- Carries a tracked pool cleaner's groups; inside is the suction chamber (0.05 bar).
- Datum: x rearward, y right, z above floor, mm.
- Motor unit, 102 x 302: screws (±46, ±146), z 72.5; 24 mm drive collars, z 130.
- Filters, 65 x 275: inlets 20 x 120 at (96, 52), (-96, -52), seat z 44.5.
- Axles, 8 mm: x ±185, z 44; their arms: y ±184, screws x ±103, ±127.
- Guide bearings, bore 20: x ±68, z 117, y ±167.5.
- Brush, 56 x 270: z 28; bearing screws (±22, ±143.4). Idler bush, bore 10: left, z 75.25.
- Handle brackets: y ±171, screws (x -29, z 175), (41, 182); 100 N up each.
- Side covers: y ±158, screws x, z (-100, 150), (100, 160); y ±180, (±108, 100). Slots in their skirts, 15 x 3.4: x ±37, ±111, z 26.5.
- End covers: x ±160, y ±70, z 116 front, 132 rear.
- Top frame: (-75.5, ±161.5), z 214.5; (77, ±161.5), z 224.
- Drain valves, 68 mm: (92, -85), (-92, 85).
- Side floats, 42 x 38 x 24, pressed in: x ±72, z 46.4, from y ±158 outward.
- Lids, front and rear: close the chamber, undersides 0.15 above its rim.
- Shaded, chlorinated water; 20,000 yearly.

One moulded tub holds all these positions in a single piece, so no joints add up between motors, tracks and rollers. ABS is tough and takes thread-forming screws, and the covers keep the sun off it.

The tub is 276 x 316 mm outside. Across, that leaves about 3.5 mm on each side of the 302 mm motor unit. The floor is 3 mm thick. The walls are upright outside and start at 4 mm; the core's draft of 0.52 degrees thins them to about 2 mm at the rim. Suction would bow such a rim, so each end wall has four level ribs outside.

The brush lies in a channel under the floor, 31 mm from axis to roof. Posts on the side walls carry bearings, arms and brackets. Gussets stiffen the arm posts, which the rollers' load bends. A web at each end steadies the axle in the middle.

Four slides form the outer walls. The cavity forms the underside, and the core the chamber.

The part in CadQuery (millimetres):

```python
"""Chassis. A tub: the motor unit stands in its middle, a cartridge at each end, and the running gear on its outer walls."""

import math
import cadquery as cq

WALL = 3
DRAFT = 1
LEAST_DRAFT = 0.6
LEAD_IN = 0.5
SIDES = (-1, 1)
PILOT, CLEAR, BOSS = 3.3, 4.6, 9
SKIN = [
    (10, 200, 208, 194, 11, 12.5), (27, 222, 232, 195, 11.7, 13.5), (44, 228, 241, 196, 12, 14.5), (61, 227, 240, 197, 11.8, 13.5),
    (78, 220, 230, 198, 10, 11.4), (93, 209, 217, 198, 7.4, 8.7), (105, 192, 203, 198, 5.7, 7.2), (121, 180, 190, 197, 4.4, 5.9),
    (140, 174, 179, 197, 3.5, 4.8), (160, 172, 172, 196, 3.25, 4.3), (180, 169, 168, 195, 3.2, 4.1), (200, 162, 165, 193, 3.15, 4),
    (218, 149, 161, 187, 3, 3.9), (233, 131, 151, 177, 2.9, 3.7), (245, 109, 134, 160, 2.7, 3.3), (254, 86, 112, 135, 2.55, 3),
    (260, 65, 88, 106, 2.4, 2.7), (263.5, 45, 61, 73, 2.2, 2.3), (265, 26, 34, 38, 2, 2),
]
FENDER_OUT, FENDER_STEP = 12, 40
FENDER_RIDGE = (40, 62, 81, 94, 105, 115, 122, 125, 119, 105, 86, 64)
FENDER_CREASE = (-14, 0, 18, 31, 41, 48, 53, 54, 46, 28, 5, -16)
SHOULDER_HEIGHT, CREASE_HEIGHT = 31, 26
SKIRT_SLOT_Z = 26.5
SCOOP = {-1: (34, 77, 217.5), 1: (39, 84, 227)}  # finger scoop: from, to, floor
SHELF_SCREW = {-1: (75.5, 161.5), 1: (77, 161.5)}
SLOT_CENTRE = (4, 199)
SLOT_TILT = 5.5
SLOT_BACK = 171
LINER_SCREWS = [(-35, -20.5), (35, -20.5)]
AXLE_X = 185
AXLE_Z = 44
AXLE_D = 8
PULLEY_Z = 130
GUIDE_X = 68
GUIDE_Z = 117
PULLEY_COLLAR = 24
GUIDE_BEARING = (20, 32, 7)
GUIDE_SEAT = 167.5
OUTBOARD = 184  # inner face of the roller arms and the bearing plates
ARM_POSTS, POST_D = (103, 127), 9.6
MODULE = 1.5
GEAR_TEETH = 49
PINION_TEETH = 14
WHEEL_BUSH_END = 174.3
MIDDLE_R = 28
BRUSH_JOURNAL = 12
CAP_SCREW_X = 22
CAP_Y = 143.4
TUB_X, TUB_Y, TUB_R, TUB_FLOOR, TUB_WALL, TUB_DRAFT = 138, 158, 25, 22, 4, 0.52
CHANNEL = (35, 59)  # half width and roof of the middle brush's channel
INTAKE_AT = (96, 52)
INTAKE = (20, 120)
DRAIN_AT = (92, -85)
DRAIN_STEM = 5
RAIL, RAIL_TABS = (36.5, 119, 189), (40.5, 111)  # from, to, out to; its tabs enter the skirt's slots
FLOAT_X, FLOAT_Z, FLOAT = 72, 46.4, (42, 38, 24)
RIM_GAP = 0.15  # under the lids, which the suction draws down; what leaks here passes the filters by
END_RIBS, END_RIB = {-1: (104, 160, 180, 198), 1: (108, 160, 200, 216)}, (18, 128, 70)  # heights; depth, half length at the root and at the tip
SHELL_SCREWS, SHELL_TOWERS, TOWER = [(-100, 150), (100, 160)], [(-108, 100), (108, 100)], 22
APRON_SCREW_Y, APRON_SCREW_Z = 70, {-1: 116, 1: 132}
BOX_Z = (76, 178)
COVER = 3.5
BOX_FEET = [(x * 46, y * 146) for x in SIDES for y in SIDES]
TRAY_Z = 44.5
WEDGE_LENGTH = 250
EAR_WIDTH = {-1: 24, 1: 32}


def tan(degrees):
    return math.tan(math.radians(degrees))


def polar(r, degrees):
    return r * math.cos(math.radians(degrees)), r * math.sin(math.radians(degrees))


def centred(width, height, r=0, at=(0, 0)):
    """A rectangle about a point, its corners rounded by r."""
    sketch = cq.Sketch().push([at]).rect(width, height).reset()
    return sketch.vertices().fillet(r).reset() if r else sketch


def oblong(x0, x1, y0, y1):
    return centred(abs(x1 - x0), abs(y1 - y0), at=((x0 + x1) / 2, (y0 + y1) / 2))


def keyhole(workplane, r, length, flare):
    """A half circle over the origin, whose sides run down by length and flare out."""
    a, b = polar(r, flare), polar(r, 180 - flare)
    foot = a[0] + (length + a[1]) * tan(flare)
    return workplane.moveTo(*a).threePointArc((0, r), b).lineTo(-foot, -length).lineTo(foot, -length).close()


def drafted(plane, sketch, height, draft=DRAFT):
    """The sketch raised from the plane, narrowing as it rises."""
    return cq.Workplane(plane).placeSketch(sketch).extrude(height, taper=draft).solids().val()


def level(z, way=1):
    """A level plane with the product's x; with way = -1 it looks down, and its y is reversed."""
    return cq.Plane((0, 0, z), (1, 0, 0), (0, 0, way))


def upright(out):
    """A plane along the left wall, which faces outward."""
    return cq.Plane((0, -out, 0), (1, 0, 0), (0, -1, 0))


def post(root, way, length, tip, draft=DRAFT):
    """A round boss or core pin, tip across at its free end."""
    root, way = cq.Vector(*root), cq.Vector(*way)
    if draft:
        return cq.Solid.makeCone(tip / 2 + length * tan(draft), tip / 2, length, root, way)
    return cq.Solid.makeCylinder(tip / 2, length, root, way)


def turned(*points):
    """Points (radius, z) revolved about Z."""
    return cq.Workplane("XZ").polyline(points).close().revolve(360, (0, 0, 0), (0, 1, 0)).solids().val()


def pilot(mouth, way, depth, d=PILOT):
    """The hole for a thread-forming screw, with its lead-in."""
    r = d / 2
    hole = turned((0, -0.2), (r + 0.7, -0.2), (r, LEAD_IN), (r - depth * tan(0.5) * (depth > 10), depth), (0, depth))
    return hole.moved(cq.Plane(mouth, normal=way).location)


def both(*shapes):
    """Features of the left side, and their mirror images on the right."""
    return [*shapes, *(s.mirror("XZ") for s in shapes)]


def both_ends(*shapes):
    """Features of one end, and the same turned half round to the other."""
    return [*shapes, *(s.rotate(cq.Vector(0, 0, 0), cq.Vector(0, 0, 1), 180) for s in shapes)]


def group(shapes):
    return cq.Workplane("XY").newObject(shapes)


def eased(values, t):
    """A smooth curve through evenly spaced values, t steps from the first."""
    k = min(max(int(t), 0), len(values) - 2)
    u, b, c = t - k, values[k], values[k + 1]
    a, d = values[k - 1] if k else 2 * b - c, values[k + 2] if k + 2 < len(values) else 2 * c - b
    return b + u * (c - a + u * (2 * a - 5 * b + 4 * c - d + u * (3 * (b - c) + d - a))) / 2


def ramp(t):
    t = min(max(t, 0), 1)
    return t**3 * (10 - 15 * t + 6 * t * t)


def skin_point(row, angle, swell=FENDER_OUT):
    """The skin at a row of SKIN (which may lie between two), angle degrees round from the rear."""
    z, front, rear, side, full_front, full_rear = (eased(column, row) for column in zip(*SKIN))
    c, s = polar(1, angle)
    n = 2 + ((full_front if c < 0 else full_rear) - 2) * (1 + 0.55 * (c * c - s * s))  # flatter across the ends than along the flanks
    k = (abs(c) ** n + abs(s) ** n) ** (-1 / n)
    x = (front if c < 0 else rear) * k * c
    station = x / FENDER_STEP + (len(FENDER_RIDGE) - 1) / 2
    fender = ramp((eased(FENDER_RIDGE, station) - z) / SHOULDER_HEIGHT + 0.77) * ramp((z - eased(FENDER_CREASE, station) + 3) / CREASE_HEIGHT)
    return cq.Vector(x, (side + swell * fender * (k * s) ** 4) * k * s, z)


def dome(wall):
    """The body from just below the rollers' tops to its own top, wall inside the skin."""
    rows = [k / 2 for k in range(8, 2 * len(SKIN) - 1)]
    angles = [90 + 5 * k for k in range(72)]
    rings = []
    for row in rows:
        points = []
        for a in angles:
            along = skin_point(row, a + 0.2, 4) - skin_point(row, a - 0.2, 4)
            up = skin_point(row + 0.1, a, 4) - skin_point(row - 0.1, a, 4)
            points.append(skin_point(row, a) - along.cross(up).normalized() * wall)
        if row in (rows[0], rows[-1]):
            z = skin_point(row, angles[0]).z - (1 if row == rows[0] else wall)
            points = [cq.Vector(p.x, p.y, z) for p in points]
        curve = cq.Edge.makeSpline(points, periodic=True, parameters=list(range(len(points) + 1)))
        rings.append(cq.Wire.assembleEdges([curve]))
    return cq.Solid.makeLoft(rings)


MIDDLE_Z = MIDDLE_R
BRUSH_WHEEL_Z = MIDDLE_Z + MODULE * (GEAR_TEETH + PINION_TEETH) / 2


def tub_wall(z):
    """The tub's walls are upright outside, and thin upward by the core's draft."""
    return TUB_WALL - (z - TUB_FLOOR - WALL) * tan(TUB_DRAFT)


def brush_channel(grown=0):
    half, roof = CHANNEL[0] + grown, CHANNEL[1] + grown
    points = [(-half - 1.5, 0), (half + 1.5, 0), (half - 1.5, roof - 13), (half - 16, roof), (16 - half, roof), (1.5 - half, roof - 13)]
    section = cq.Sketch().polygon([*points, points[0]]).vertices().fillet(6).reset()
    trough = cq.Workplane("XZ", origin=(0, TUB_Y, 0)).placeSketch(section).extrude(2 * TUB_Y)
    ends = drafted(level(TUB_FLOOR - 1 + grown), centred(100, 2 * (TUB_Y - 3.2 + grown / 2)), 50, LEAST_DRAFT)
    return trough.intersect(ends).solids().val()


def liner_screws():
    """Where the handle brackets are screwed on, in x and z."""
    slot = cq.Plane((SLOT_CENTRE[0], 0, SLOT_CENTRE[1]), (1, 0, tan(SLOT_TILT)), (0, -1, 0))  # x along the slot, y up, z outward
    return [(p.x, p.z) for p in (slot.toWorldCoords(at) for at in LINER_SCREWS)]


def screw_post(x, z, out_to, depth=16):
    """A post on the left wall, with the hole for a screw."""
    return post((x, 8 - TUB_Y, z), (0, -1, 0), out_to - TUB_Y + 8, POST_D, LEAST_DRAFT).cut(pilot((x, -out_to, z), (0, 1, 0), depth))


def chassis_side():
    """What stands on the outside of the left wall."""
    bore, _, width = GUIDE_BEARING
    r, top, rail = bore / 2 - 0.02, GUIDE_SEAT + width - 0.1, SKIRT_SLOT_Z - 1.5
    guide_post = turned(
        (0, TUB_Y - 1), (r + 1.9, TUB_Y - 1), (r + 1.7, GUIDE_SEAT), (r, GUIDE_SEAT), (r, top - LEAD_IN), (r - LEAD_IN, top),
        (r - 2.4, top), (r - 2.6, TUB_Y), (4.3, TUB_Y), (4.1, top), (0, top),
    ).cut(pilot((0, 0, top), (0, 0, -1), 15.5))
    features = [post((x, 1 - TUB_Y, z), (0, -1, 0), SLOT_BACK - TUB_Y + 1, POST_D, LEAST_DRAFT) for x, z in liner_screws()]
    for end in SIDES:
        features.append(guide_post.moved(cq.Plane((end * GUIDE_X, 0, GUIDE_Z), (1, 0, 0), (0, -1, 0)).location))
        features += [screw_post(end * x, AXLE_Z, OUTBOARD, depth) for x, depth in zip(ARM_POSTS, (27, 31))]
        web = oblong(end * (ARM_POSTS[0] + 4), end * (ARM_POSTS[1] - 4), AXLE_Z - 1.3, AXLE_Z + 1.3)
        features.append(drafted(upright(TUB_Y - 6), web, OUTBOARD - TUB_Y + 2, LEAST_DRAFT))
        gussets = [(x, AXLE_Z + 3.5, AXLE_Z + 15) for x in ARM_POSTS] + [(ARM_POSTS[0], rail + 1.5, AXLE_Z - 3.5), (ARM_POSTS[1], AXLE_Z - 15, AXLE_Z - 3.5)]  # the rollers' load bends these posts
        features += [drafted(upright(TUB_Y - 8), oblong(end * x - 1.4, end * x + 1.4, z0, z1), OUTBOARD - TUB_Y + 4, LEAST_DRAFT) for x, z0, z1 in gussets]
        features.append(drafted(upright(TUB_Y - 2), oblong(end * RAIL[0], end * RAIL[1], rail, rail + 3), RAIL[2] - TUB_Y + 2, LEAST_DRAFT))

        def pocket(grown):
            return centred(FLOAT[0] + 2 * grown, FLOAT[1] + 2 * grown, 4 + grown, (end * FLOAT_X, FLOAT_Z))

        features.append(drafted(upright(TUB_Y - 1), pocket(2.1), 17, LEAST_DRAFT).cut(drafted(upright(TUB_Y), pocket(-0.5), 17, -LEAST_DRAFT)))
        x, y = SHELF_SCREW[end]
        shelf = SCOOP[end][2] - WALL
        features.append(drafted(upright(TUB_Y - 1), oblong(end * x - BOSS / 2, end * x + BOSS / 2, shelf - 15, shelf + 0.2), y + BOSS / 2 - TUB_Y + 1))
    features += [drafted(upright(RAIL[2] - 1), oblong(e * x - 3.4, e * x + 3.4, rail + 0.35, rail + 2.65), 6, LEAST_DRAFT) for x in RAIL_TABS for e in SIDES]
    return features + [post((x, 1 - TUB_Y, z), (0, -1, 0), TOWER + 1, POST_D, LEAST_DRAFT) for x, z in SHELL_TOWERS]


def chassis_side_holes():
    """The holes through the left wall, and the blind ones for the handle bracket's screws."""
    holes = [post((0, -TUB_Y - 1, PULLEY_Z), (0, 1, 0), 7, PULLEY_COLLAR + 0.3), *(post((x, -TUB_Y - 1, z), (0, 1, 0), 7, CLEAR, 0) for x, z in SHELL_SCREWS)]
    holes += [pilot((x, -SLOT_BACK, z), (0, 1, 0), 14) for x, z in liner_screws()]
    return holes + [post((x, -TUB_Y - TOWER - 1, z), (0, 1, 0), TOWER + 7, CLEAR, LEAST_DRAFT) for x, z in SHELL_TOWERS]


def chassis_end_holes(end):
    return [post((end * (TUB_X + TOWER + 1), s * APRON_SCREW_Y, APRON_SCREW_Z[end]), (-end, 0, 0), TOWER + 7, CLEAR, LEAST_DRAFT) for s in SIDES]


def chassis_underside():
    """The channel of the middle brush, less the seats and bosses that hang in it; and the cores of the motor unit's posts."""

    def arch(r, y, length):
        return keyhole(cq.Workplane("XZ", origin=(0, -y, MIDDLE_Z)), r, 8, 2).extrude(length).solids().val()

    seats = [*both(arch(BRUSH_JOURNAL / 2 + WALL + 0.05, CAP_Y - 4, 8)), arch(BRUSH_JOURNAL / 2 + 1, TUB_Y - 6, 7)]  # for the caps; the pinion's shaft passes the left wall freely
    hung = [drafted(level(CHANNEL[1] + 2, -1), oblong(-CAP_SCREW_X + 3, CAP_SCREW_X - 3, CAP_Y - 1.7, CAP_Y + 1.7), CHANNEL[1] + 2 - MIDDLE_Z, LEAST_DRAFT)]
    hung += [post((s * CAP_SCREW_X, -CAP_Y, CHANNEL[1] + 2), (0, 0, -1), CHANNEL[1] + 2 - MIDDLE_Z, BOSS, LEAST_DRAFT).cut(pilot((s * CAP_SCREW_X, -CAP_Y, MIDDLE_Z), (0, 0, 1), 33)) for s in SIDES]
    cores = [post((x, y, TUB_FLOOR - 1), (0, 0, 1), 32, 5, LEAST_DRAFT) for x, y in BOX_FEET]
    return [brush_channel().cut(*both(*hung)), *seats, *cores]


def chassis_room():
    """The inside of the tub, less what stands on its floor."""
    floor, top = TUB_FLOOR + WALL, 262
    thin = tub_wall(top)
    room = drafted(level(top, -1), centred(2 * (TUB_X - thin), 2 * (TUB_Y - thin), TUB_R - thin), top - floor, TUB_DRAFT)
    feet = BOX_Z[0] - COVER
    posts = [post((x, y, floor - 1), (0, 0, 1), feet - floor + 1, POST_D - 1, LEAST_DRAFT).cut(pilot((x, y, feet), (0, 0, -1), 16)) for x, y in BOX_FEET]
    x = INTAKE_AT[0]
    half = [
        drafted(level(floor - 1), centred(INTAKE[0] + 6, INTAKE[1] + 6, 5, INTAKE_AT), TRAY_Z - floor + 1),
        drafted(level(floor - 1), oblong(x - 26, x + 26, -119.2, -116.8), TRAY_Z - floor + 1),
    ]
    for s, ear in EAR_WIDTH.items():
        for a in (-ear / 2 - 1.7, ear / 2 + 1.7):
            half.append(drafted(level(floor - 1), oblong(x + a - 1.5, x + a + 1.5, s * (WEDGE_LENGTH / 2 + 3.3), s * (TUB_Y - 2.5)), 62, LEAST_DRAFT))
    return room.cut(brush_channel(WALL), *posts, *both_ends(*half))


def chassis_floor_holes():
    x, y = DRAIN_AT
    intake = drafted(level(TUB_FLOOR - 1), centred(INTAKE[0] + 0.8, INTAKE[1] + 0.8, 2.8, INTAKE_AT), TRAY_Z - TUB_FLOOR + 1)
    intake = intake.fuse(drafted(level(TUB_FLOOR - 1), centred(INTAKE[0] + 6.8, INTAKE[1] + 6.8, 5.8, INTAKE_AT), 3.5, 45))  # the intake's flared mouth
    drain = [post((x + a, y + b, TUB_FLOOR - 1), (0, 0, 1), WALL + 1, d, 0) for (a, b), d in [((0, 0), DRAIN_STEM), *((polar(19, 60 * k), 14) for k in range(6))]]
    return both_ends(intake, *drain)


def shelf_seats():
    """The room for the top frame's left shelves, with the holes for their screws."""
    seats = []
    for end, (x, y) in SHELF_SCREW.items():
        x0, x1, floor = SCOOP[end]
        seat = drafted(level(262, -1), oblong(end * (x0 - 4.4), end * (x1 + 5.2), 140, 168), 262 - floor + WALL)
        seats.append(seat.fuse(pilot((end * x, -y, floor - WALL), (0, 0, -1), 13.6)))
    return seats


def end_rib(end, z):
    """Keeps an end wall, and its rim under the lid, from bowing under the suction."""
    depth, root, tip = END_RIB
    return (
        cq.Workplane("YZ", origin=(end * (TUB_X - 1), 0, z))
        .rect(2 * root, 2.5)
        .workplane(offset=end * (depth + 1))
        .rect(2 * tip, 2)
        .loft(ruled=True)
        .solids()
        .val()
    )


def axle_seat(end):
    plane = cq.Plane((end * AXLE_X, 5, AXLE_Z), (0, 0, end), (0, -1, 0))
    return keyhole(cq.Workplane(plane), AXLE_D / 2 + 0.1, 12, 3).extrude(10)


chassis = (
    cq.Workplane("XY", origin=(0, 0, TUB_FLOOR))
    .placeSketch(centred(2 * TUB_X, 2 * TUB_Y, TUB_R))
    .extrude(260 - TUB_FLOOR)
    .faces("<Z")
    .edges()
    .fillet(2)
)
above = cq.Workplane("XY", origin=(0, 0, 150)).box(300, 340, 120, centered=(True, True, False)).cut(dome(WALL + RIM_GAP))
chassis = chassis.cut(above)  # the rim follows the lids
chassis = chassis.union(group(both(*chassis_side())))
chassis = chassis.union(group([screw_post(0, BRUSH_WHEEL_Z, WHEEL_BUSH_END)]))
for end in SIDES:
    chassis = chassis.union(group([end_rib(end, z) for z in END_RIBS[end]]))
    plane = cq.Plane((end * (TUB_X - 1), 0, AXLE_Z), (0, end, 0), (end, 0, 0))
    chassis = chassis.union(group([drafted(plane, centred(4.6, 30), AXLE_X + 9 - TUB_X, LEAST_DRAFT)]))  # steadies the axle between the roller's halves
    chassis = chassis.cut(axle_seat(end))
    chassis = chassis.union(group([post((end * (TUB_X - 1), s * APRON_SCREW_Y, APRON_SCREW_Z[end]), (end, 0, 0), TOWER + 1, POST_D, LEAST_DRAFT) for s in SIDES]))
chassis = chassis.cut(group([chassis_room()]))
for hollow in chassis_underside():
    chassis = chassis.cut(group([hollow]))
chassis = chassis.cut(group([*both(*chassis_side_holes(), *shelf_seats()), *chassis_end_holes(-1), *chassis_end_holes(1), *chassis_floor_holes()]))

result = chassis
```
